The brush roller of a robot vacuum is driven from one end, by gears in this case. It sits on the end wall of the roller's housing. Datum: the roller's axis at that wall; x forward, y up, z outward.

- The motor lies inboard at (-4, 36.8). It is 27.7 mm across, with a 10 mm boss and two M2.5 threads 16 mm apart.
- A gear 26 mm across turns on a 3 x 14 mm pin at (-4.9, 20.6), with its teeth from z 2.2.
- The output wheel, 30.7 mm across, is on the roller's axis at z 8.4 to 12.4. Its 8 mm shaft passes inward to the roller.
- A lid made to suit closes the outer side and carries the head's pivot at (-46.5, -5).
- Two 2.9 x 22 mm screws hold lid and case to the housing, in its 2.3 mm pilot holes at (-20.5, 14) and (12.1, 22.5).
- The guard under the roller ends at the same wall, and its outline must be continued: 48 mm back, 17 mm down, 24 mm forward.
- Duty: 1,100 rpm, 0.12 N m at most, in hair and dust.
- The case must be V-0. Yearly need: 60,000.

The V-0 rule and the small torque point to flame-retardant ABS, moulded in two halves that open along the roller's axis.

The gears lie in a tub with 1.6 mm walls, 12.9 mm deep, which follows their outline. Its floor takes the motor's boss and screws.

The output shaft runs in one long bush, 8 x 12 x 8 mm, because the wheel hangs on its end. The bush's boss is 15 mm across and stands inside the tub. That just fits: 7.5 mm of boss and 13 mm of the first gear's radius take 20.5 of the 21.2 mm between the axes. The bush's hole is drafted, with six straight ribs that grip it from end to end.

Below the tub a skirt carries on the guard's outline and backs the lid near the pivot. It is hollowed from outside to the same 1.6 mm wall, so it won't sink. Two columns let long screws pass through lid and case into the housing.

Under the output wheel the tub stands 0.8 mm below the guard's outline: 15.36 mm of wheel, 0.7 of room and 1.7 of wall reach 17.76 mm from the axis. It still clears a hard floor by 0.4 mm. At work the head has swung down 8.4°, and the floor lies 20 mm below the pivot; the tub reaches 46.5 sin 8.4° - 5 cos 8.4° + 17.76 = 19.6 mm.

The part in CadQuery (millimetres):

```python
"""Roller gear case.

x is forward, y up and z outward from the housing's wall. The roller's axis is at (23, -61), not at the origin.
ROLLER, HEAD_PIVOT, ROLLER_MOTOR, HEAD_SCREWS and NOSE are given forward and down from the origin.
"""

import math
import cadquery as cq

SIDES = (1, -1)
DRAFT = 0.6
ROOT_R = 0.8  # inside corners of cases, ribs and bosses
PLAY = 0.2
SEAT_GRIP = 0.08
LARGE = dict(pilot=2.3, clear=3.2, boss=6.0, head=6.2)  # for 2.9 mm thread-forming screws
SHIFT = 0.3
ROLLER_STAGES = [(0.6, 12, 42), (0.8, 16, 37)]  # 8.1 to 1
CASE_T, CASE_RIM, CASE_H, TIP_ROOM = 1.6, 12.9, 14.5, 0.7
PLANES = [(2.2, 4.7), (5.0, 8.0), (8.4, 12.4)]  # the wheels' faces, from the motor's front
PIN_D = 3
MOTOR_BOSS = 10
MOTOR_SCREW = 8
ROLLER = (23, 61)  # forward, down
HEAD_PIVOT = (-23.5, 66)
ROLLER_MOTOR = (19, 24.2)
HEAD_SCREWS = [(2.5, 47), (35.1, 38.5)]
GUARD_Z, GUARD_TAIL, TAIL_R = 78, -25, 7
MOUTH = (-70, 78, 7, 39)
NOSE = [(29, GUARD_Z), (MOUTH[3], 73), (44, 69.5), (46.8, 64.8)]


def tan(angle):
    return math.tan(math.radians(angle))


def polar(r, angle, centre=(0, 0)):
    return centre[0] + r * math.cos(math.radians(angle)), centre[1] + r * math.sin(math.radians(angle))


def bearing(a, b):
    return math.degrees(math.atan2(b[1] - a[1], b[0] - a[0]))


def in_box(point):
    return point[0], -point[1]


def wrap(circles, z, grow=0):
    """The outline of a taut band round circles, each (centre, radius), given counterclockwise."""
    circles = [(c, r + grow) for c, r in circles]
    following = circles[1:] + circles[:1]
    normals = [
        bearing(a, b) - math.degrees(math.acos((ra - rb) / math.dist(a, b)))
        for (a, ra), (b, rb) in zip(circles, following)
    ]
    band = cq.Workplane("XY", origin=(0, 0, z)).moveTo(*polar(circles[0][1], normals[-1], circles[0][0]))
    for (a, ra), (b, rb), n0, n1 in zip(circles, following, normals[-1:] + normals, normals):
        band = band.threePointArc(polar(ra, n0 + (n1 - n0) % 360 / 2, a), polar(ra, n1, a))
        band = band.lineTo(*polar(rb, n1, b))
    return band.close()


def post(d, tip, root, at=(0, 0)):
    """A round boss, d across at its tip."""
    height = abs(root - tip)
    cone = cq.Solid.makeCone(
        d / 2, d / 2 + height * tan(DRAFT), height, cq.Vector(*at, tip), cq.Vector(0, 0, math.copysign(1, root - tip))
    )
    return cq.Workplane(obj=cone)


def tip_r(module, teeth, shift):
    return module * (teeth / 2 + 1 + shift)


def roller_skirt(z, inset=0):
    """The guard's cross-section: a round tail, a flat and the nose's ramp."""
    rim = HEAD_PIVOT[1] - 3.5
    nose_x, nose_z = NOSE[-1]
    points = [
        (GUARD_TAIL - 0.35 * (GUARD_Z - rim) / (GUARD_Z - 50), rim),
        (GUARD_TAIL, GUARD_Z),
        *NOSE,
        (nose_x + 0.2 * (nose_z - rim) / (nose_z - 50), rim),
    ]
    outline = cq.Wire.makePolygon([cq.Vector(*in_box(p), z) for p in points], close=True)
    corner = min(outline.Vertices(), key=lambda v: v.X + v.Y)
    section = cq.Workplane("XY").add(outline.fillet2D(TAIL_R, [corner])).toPending()
    return section.offset2D(-inset, "intersection") if inset else section


# The axes of the train from motor to output
motor, output = in_box(ROLLER_MOTOR), in_box(ROLLER)
near, far = [m * (a + b) / 2 for m, a, b in ROLLER_STAGES]
direct = math.dist(motor, output)
swing = math.degrees(math.acos((near ** 2 + direct ** 2 - far ** 2) / (2 * near * direct)))
idler = polar(near, bearing(motor, output) - swing, motor)
rooms = [(motor, MOTOR_SCREW + 3)] + [
    (c, tip_r(m, z, -SHIFT) + TIP_ROOM) for (m, _, z), c in zip(ROLLER_STAGES, (idler, output))
]

# A tub that carries the motor outside and the gears' pins inside
case = wrap(rooms, 0, CASE_T + 0.1).extrude(CASE_RIM, taper=1)
case = case.union(roller_skirt(0).extrude(CASE_RIM, taper=DRAFT))
gear_room = wrap(rooms, CASE_RIM).extrude(CASE_T - CASE_RIM, taper=1).faces("<Z").edges().fillet(ROOT_R)
case = case.cut(gear_room)

# The motor's screws stand square to its pinion's mesh
screws = [polar(s * MOTOR_SCREW, bearing(motor, idler) + 90, motor) for s in SIDES]
case = case.cut(cq.Workplane("XY").pushPoints([motor]).circle((MOTOR_BOSS + 0.1) / 2).extrude(CASE_T + 0.1))
case = case.cut(cq.Workplane("XY").pushPoints(screws).circle(2.8 / 2).extrude(CASE_T + 0.1))
case = case.cut(
    cq.Workplane("XY", origin=(0, 0, CASE_T)).pushPoints(screws).circle(5.3 / 2).extrude(ROOT_R)
)  # flat seats for the screws' heads

# this case has one pin, from z 0: the housing's end wall and the lid shut it in
face = PLANES[0][0]
case = case.union(post(PIN_D + 2.3, face - PLAY, CASE_T - 0.5, idler))
case = case.cut(
    cq.Workplane("XY").pushPoints([idler]).circle((PIN_D - min(SEAT_GRIP, PIN_D / 100)) / 2).extrude(face)
)

# Pockets in the skirt, on both sides of the gears' room
pockets = (
    roller_skirt(CASE_RIM, CASE_T)
    .extrude(CASE_T - CASE_RIM, taper=DRAFT)
    .cut(wrap(rooms, 0, CASE_T + 0.15).extrude(CASE_H, taper=1))
)
nose = pockets.solids(">X")
tail = pockets.solids("<X").faces("<Z").edges().fillet(ROOT_R)
case = case.cut(nose).cut(tail)

# The output's boss, with a radius at its root
flare_r = 15.1 / 2
flare = (
    cq.Workplane("XZ", origin=(*output, 0))
    .moveTo(flare_r - 0.3, CASE_T - 0.3)
    .lineTo(flare_r + ROOT_R, CASE_T - 0.3)
    .lineTo(flare_r + ROOT_R, CASE_T)
    .threePointArc(polar(ROOT_R, 225, (flare_r + ROOT_R, CASE_T + ROOT_R)), (flare_r, CASE_T + ROOT_R))
    .lineTo(flare_r - 0.3, CASE_T + ROOT_R)
    .close()
    .revolve(360, (0, 0, 0), (0, 1, 0))
)
case = case.union(post(15, 8, CASE_T - 0.5, output)).union(flare)

for p in HEAD_SCREWS:
    case = case.union(post(7 - 2 * CASE_RIM * tan(DRAFT), CASE_RIM, 0, in_box(p)))
for p in HEAD_SCREWS:
    case = case.cut(post(LARGE["clear"] - 0.15, 0, CASE_RIM, in_box(p)))

# seat for a bush 8 x 12 x 8: six straight ribs grip it from end to end
ribs = (
    cq.Workplane("XY", origin=(*output, 0))
    .polarArray((12 - SEAT_GRIP) / 2 + 1.2, 0, 360, 6)
    .circle(2.4 / 2)
    .extrude(8)
)
case = case.cut(post(12 + PLAY, 0, 8, output).cut(ribs))

result = case
```
